- Stops the non-turning ring of a helicopter's swashplate from being dragged round, while the ring slides and tilts.
- It runs on a 3 mm steel pin that sticks out of the ring.
- It works in an upright slot, 5.3 mm wide and open at the top, in an anodised aluminium plate 2.28 mm thick.
- The plate's middle is 49 mm from the mast's axis, and the pin crosses it squarely when the ring is level.
- The ring moves 20 mm up and down and tilts 12 degrees each way. The pin lies 11.5 mm below the centre of tilt, so tilting also shifts it through the plate, by up to 3.5 mm.
- Only bearing drag loads it, a few newtons.
- No grease: dust would stick to it.
- 20 a year.

Dry sliding on steel and on anodised aluminium, under a few newtons, suits acetal. The roller is turned from bar in one setting.

Its waist is 5.0 mm across, so it rolls in the 5.3 mm slot with 0.3 mm of play. A flange on each side, 7.6 mm across, is wider than the slot and keeps the roller with the plate. It drops in from the slot's open top.

When the ring tilts 12 degrees the pin no longer stands square to the plate, and straight flanges close to the plate would jam. The groove is therefore 3.2 mm wide at the waist and opens to 4.0 mm at the rim, round a 2.28 mm plate.

The bore is 3.1 mm. The roller turns on the pin and also slides along it, so it stays in the plate while the pin moves in and out.

The model, in OpenSCAD:

```openscad
// Guide roller.

$fn = 96;

bore_r = 1.55;
rim_r = 3.8;
groove_r = 2.5;
half_width = 3.2;
rim_z = 2;       // inner edge of the rims
groove_z = 1.6;  // end of the groove's floor
chamfer = 0.3;

// half section (r, z)
roller_section = [
    [bore_r, -half_width],
    [rim_r - chamfer, -half_width],
    [rim_r, -half_width + chamfer],
    [rim_r, -rim_z],
    [groove_r, -groove_z],
    [groove_r, groove_z],
    [rim_r, rim_z],
    [rim_r, half_width - chamfer],
    [rim_r - chamfer, half_width],
    [bore_r, half_width]
];

rotate_extrude()
    polygon(roller_section);
```
